If a robot's slewing axis overruns, this stop must take 880 J from the turning body, once, and may then be replaced. It stands upright in a 30 mm bore, 50 deep, 186 mm from the axis, and an M8 screw comes up through the 10 mm floor of that bore. Measured from the floor of the bore, the body's tooth sweeps past between 124 and 144 mm, where the body's underside begins; the tooth may take 30 kN. A bought polyurethane ring, 38 mm across and 20 long, is stretched over the stop where the tooth strikes. It works indoors, and 300 a year are needed, plus spares.

A hard stop would pass the energy on as force, so this one bends. S355 stays soft and ductile; a hardened pin could snap.

At 29.8 mm diameter the plastic section modulus is 29.8³ / 6 = 4,410 mm³. With about 450 MPa as the steel work-hardens, it bends at 2 kN m, and the 880 J take 880 / 2,000 = 0.44 rad of bend, or 25°. The tooth strikes about 83 mm above the mouth of the bore, so it first sees 2,000 / 0.083 = 24 kN. As the pin leans away, only the tooth's lower edge still bears, 74 mm up, and the force rises to 2,000 / 0.074 = 27 kN. That is within the tooth's 30 kN, but steel that hardens past 500 MPa would exceed it, and S355 can. A test must confirm the angle and the force. Soft bar bends further and strong bar loads the tooth more, so one pin from each batch of bar must be bent, and a batch that needs more than 30 kN to take the 880 J must be refused.

The pin is 142 mm long, which leaves 2 mm under the turning body. It is a plain bar, turned from both ends, with 1 mm chamfers and an M8 thread 14 mm deep in its foot. It slides into its seat with 0.2 mm of play. Zinc plating keeps it from rusting.

CAD program (build123d, mm):

```python
"""J1 stop pin."""

import math
from typing import NamedTuple
from build123d import *

PITCH = {3: 0.5, 4: 0.7, 5: 0.8, 6: 1, 8: 1.25, 10: 1.5, 12: 1.75, 16: 2}
TAP_RUNOUT = 3  # pitches drilled beyond a blind thread
DRILL_POINT, JIG_POINT = (0.5 / math.tan(math.radians(angle / 2)) for angle in (140, 118))  # the points of carbide and of steel drills, per mm of drill
EDGE_BREAK = 0.5


class Holes(NamedTuple):
    """Like holes in one face, whose normal points out of the metal. kind: drill, tap or ream. head: a counterbore (across, high) over the face. pitch: of a fine thread.
    sunk: how many of a hole's mouths lie open to the hand, and are countersunk."""
    name: str
    face: Plane
    points: list
    d: float
    depth: float
    kind: str = "drill"
    through: bool = False
    head: tuple = None
    pitch: float = None
    point: float = DRILL_POINT
    sunk: int = 0


def facing(way, x=0, y=0, z=0):
    """The plane through x, y, z that faces that way, seen from outside: its second axis is Z, or Y on level faces."""
    normal, across = {"+X": ((1, 0, 0), (0, 1, 0)), "-X": ((-1, 0, 0), (0, -1, 0)), "+Y": ((0, 1, 0), (-1, 0, 0)),
                      "-Y": ((0, -1, 0), (1, 0, 0)), "+Z": ((0, 0, 1), (1, 0, 0)), "-Z": ((0, 0, -1), (-1, 0, 0))}[way]
    return Plane((x, y, z), across, normal)


STOP_PIN = 30
STOP_PIN_SPAN = (240, 382)


def outline(points):
    """A flat face through points (u, v); a third number rounds that corner."""
    ends = []
    for before, (u, v, *radius), after in zip(points[-1:] + points[:-1], points, points[1:] + points[:1]):
        p = Vector(u, v)
        if radius:
            a, b = (Vector(*before[:2]) - p).normalized(), (Vector(*after[:2]) - p).normalized()
            half = math.radians(a.get_angle(b)) / 2
            back = radius[0] / math.tan(half)
            ends.append((p + a * back, p + (a + b).normalized() * (radius[0] / math.sin(half) - radius[0]), p + b * back))
        else:
            ends.append((p,))
    edges = []
    for here, following in zip(ends, ends[1:] + ends[:1]):
        if len(here) == 3:
            edges.append(Edge.make_three_point_arc(*here))
        if (here[-1] - following[0]).length > 1e-6:
            edges.append(Edge.make_line(here[-1], following[0]))
    face = Face(Wire(edges))
    return face if face.normal_at().Z > 0 else -face


def spin(profile, plane=Plane.XY, mode=Mode.ADD):
    """Revolves a profile of (radius, height) about the plane's normal."""
    revolve(plane * (Plane.XZ * outline(profile)), Axis(plane.origin, plane.z_dir), mode=mode)


def drill(*groups):
    for holes in groups:
        r = holes.d / 2
        profile = [(0, holes.head[1]), (holes.head[0] / 2, holes.head[1]), (holes.head[0] / 2, 0)] if holes.head else [(0, 0)]
        profile += [(r + EDGE_BREAK, 0), (r, -EDGE_BREAK)] if holes.sunk else [(r, 0)]
        profile += [(r, EDGE_BREAK - holes.depth), (r + EDGE_BREAK, -holes.depth)] if holes.sunk == 2 else [(r, -holes.depth)]
        if holes.through:
            profile += [(0, -holes.depth)]
        elif holes.kind != "tap":
            profile += [(0, -holes.depth - holes.point * holes.d)]
        else:
            core, more = holes.d - PITCH[holes.d], TAP_RUNOUT * PITCH[holes.d]
            profile += [(core / 2, -holes.depth), (core / 2, -holes.depth - more), (0, -holes.depth - more - holes.point * core)]
        hole = Solid.revolve(Plane.XZ * outline(profile), 360, Axis.Z)
        add([hole.moved(holes.face.location * Pos(*point)) for point in holes.points], mode=Mode.SUBTRACT)


PIN_RADIUS, PIN_LONG = STOP_PIN / 2 - 0.1, STOP_PIN_SPAN[1] - STOP_PIN_SPAN[0]
PIN_PROFILE = [(0, 0), (PIN_RADIUS - 1, 0), (PIN_RADIUS, 1), (PIN_RADIUS, PIN_LONG - 1), (PIN_RADIUS - 1, PIN_LONG), (0, PIN_LONG)]
PIN_HOLE = Holes("end thread", facing("-Z"), [(0, 0)], 8, 14, "tap")
profile = PIN_PROFILE
holes = PIN_HOLE

with BuildPart() as piece:
    spin(profile)
    drill(holes)

result = piece.part
```
